In a subsea manipulator's elbow, this part passes a cylinder's force to the forearm, a box that slides up over it. Origin on the elbow axis: x along it, y back, z away from the wrist.

- It turns on a 30 mm pin in two bushes, 34 mm outside and 15 mm long.
- Forearm inner faces: x = ±79, y = −76 and, only up to z = −45, y = 24; above that the forearm is open behind. Its side walls have 9 mm countersunk holes at y = −22 and 10, z = −58 and −115.
- Cylinder eye: 28 mm wide, 21 mm radius, on a 20 mm pin at y = 18.6, z = 69.5. The cylinder's far end, 362 mm from the axis, swings from 69° below +y to 51° above. Force: 25 kN.
- Hoses wrap the axis at |x| = 53 to 78, centre lines 39 mm out, then descend forward of y = −37.
- A cover lies on the slope from y = −82, z = −100 to y = −31, z = 91, with M5 screws at x = ±24, 40 and 130 mm up it.
- One a year.

Two jobs compete for the width: a stiff lever in the middle and room for hoses beside it. The knuckle is therefore 70 mm wide round the cylinder's eye and nearly fills the forearm only at the hub and foot.

A 30 mm slot, open at the back and top, lets the eye and rod swing. It leaves two 20 mm ears. At 25 kN the pin presses on them with 25,000 / (2 × 20 × 20) = 31 MPa, which suits 6061-T6.

The hub is a 64 mm round, so the hoses bend smoothly over it, and its length spreads the two bushes against side loads. Below it, wings reach out to the forearm's walls. They start at y = −36, behind the hoses, and take four M8 screws a side. The sloping front face carries the cover's M5 threads.

Outer faces stand 0.2 mm clear of the forearm so that it slides on. One piece a year, with pockets on several sides, is milled from a block.

The part in CadQuery (millimetres):

```python
"""Elbow knuckle. Stands between the forearm's walls; the hoses wrap its hub on both sides of the lug, and go down before its wings."""

import math
import cadquery as cq

PITCH = {5: 0.8, 8: 1.25}
UPPER_LEAN = 3
FORE_LEAN = 12
HUB_HALF = 87
EAR_HALF = 35
EYE_W = 28
BUSH_D = 34
ELBOW_LEVER = 72
ELBOW_LEVER_ANGLE = 30
LUG_PIN = 20
SHELL_SET = -26
SHELL_WALL = 8
SHELL_SKIN = 6
SHELL_BROW = -100
CROWN_FRONT = -31
CROWN_BACK = 40
CROWN_TOP = 91
CROWN_FOOT = -40
VANE_R = 50
KNUCKLE_FOOT, KNUCKLE_HUB, KNUCKLE_WING, KNUCKLE_PLAY = -128, 64, (-36, -45), 0.2
KNUCKLE_SCREWS = [(y, z) for y in (-22, 10) for z in (-58, -115)]
ELBOW_COVER_SCREWS = [(i * 24, y) for i in (-1, 1) for y in (40, 130)]
ROD_SLOTS = ((20, -30), (-8, 21))  # floor and end of the room for the elbow's rod and for its eye
AFT = (0, 1, 0)
PORTWARD = (1, 0, 0)
SIDES = (-1, 1)


def at(x, y, z, way):
    """A place whose z axis points along way."""
    return cq.Plane(origin=(x, y, z), xDir=AFT if abs(way[0]) > 0.9 else PORTWARD, normal=way).location


def polar(radius, angle):
    return radius * math.cos(math.radians(angle)), radius * math.sin(math.radians(angle))


def core_size(d):
    return round((d - PITCH[d]) * 10 + 0.01) / 10


def bar(d, half_length, y=0, z=0):
    """A round bar along x, centred on x = 0."""
    return cq.Workplane("YZ", origin=(-half_length, y, z)).circle(d / 2).extrude(2 * half_length)


def tap(body, d, depth, places):
    """Blind tapped holes: the thread, and the core hole with its point below it."""
    core, floor = core_size(d) / 2, depth + math.ceil(2 * PITCH[d])
    tool = (
        cq.Workplane("XZ")
        .polyline([(0, 0), (0, -floor - 0.6 * core), (core, -floor), (core, -depth), (d / 2, -depth), (d / 2, 0)])
        .close()
        .revolve(360, (0, 0, 0), (0, 1, 0))
        .solids()
        .val()
    )
    for place in places:
        body = body.cut(cq.Workplane(obj=tool.moved(place)))
    return body


ELBOW_LUG = polar(ELBOW_LEVER, 90 - ELBOW_LEVER_ANGLE + UPPER_LEAN + FORE_LEAN)
SHELL_FRONT, SHELL_BACK = SHELL_SET - VANE_R - SHELL_SKIN, SHELL_SET + VANE_R
SHELL_IN = HUB_HALF - SHELL_WALL
BROW_SLOPE = (CROWN_TOP - SHELL_BROW) / (CROWN_FRONT - SHELL_FRONT)
BROW = at(0, SHELL_FRONT, SHELL_BROW, (0, -BROW_SLOPE, 1))


def crown(back):
    """Corners in (y, z, radius), from the back over the elbow's top: it buries the cylinder's lug."""
    return [(back, CROWN_FOOT + 5, 10.5), (CROWN_BACK, CROWN_FOOT + 20, 20), (CROWN_BACK, CROWN_TOP, 21), (CROWN_FRONT, CROWN_TOP, 35)]


front, back, half = SHELL_FRONT + SHELL_SKIN + KNUCKLE_PLAY, SHELL_BACK - KNUCKLE_PLAY, SHELL_IN - KNUCKLE_PLAY
wing_y, wing_z = KNUCKLE_WING

knuckle = (
    cq.Workplane("YZ", origin=(-EAR_HALF, 0, 0))
    .polyline(
        [(front, KNUCKLE_FOOT), (back, KNUCKLE_FOOT)]
        + [(y, z) for y, z, _ in crown(back)]
        + [(front, SHELL_BROW + BROW_SLOPE * (front - SHELL_FRONT))]
    )
    .close()
    .extrude(2 * EAR_HALF)
    .edges("|X and <Z")
    .chamfer(1)
)
for y, z, radius in crown(back):
    knuckle = knuckle.edges(cq.selectors.NearestToPointSelector((0, y, z))).fillet(radius)

wings = (
    cq.Workplane("XY")
    .box(2 * half, back - wing_y, wing_z - KNUCKLE_FOOT, centered=(True, False, False))
    .translate((0, wing_y, KNUCKLE_FOOT))
    .edges("|X and <Y")
    .fillet(8)
    .edges("|X and >Y and >Z")
    .fillet(8)
    .edges("|X and >Y and <Z")
    .chamfer(1)
)
knuckle = knuckle.union(wings).union(bar(KNUCKLE_HUB, half))

knuckle = tap(knuckle, 5, 12, [BROW * cq.Location((x, y, 0)) for x, y in ELBOW_COVER_SCREWS])
knuckle = tap(knuckle, 8, 16, [at(side * half, y, z, (side, 0, 0)) for side in SIDES for y, z in KNUCKLE_SCREWS])

for floor, end in ROD_SLOTS:
    slot = (
        cq.Workplane("XY", origin=(0, floor, end))
        .box(EYE_W + 2, 60, 200, centered=(True, False, False))
        .edges("|Y")
        .fillet(8.5)
    )
    knuckle = knuckle.cut(slot)

knuckle = knuckle.cut(bar(BUSH_D, half)).cut(bar(LUG_PIN, EAR_HALF, *ELBOW_LUG))

result = knuckle
```
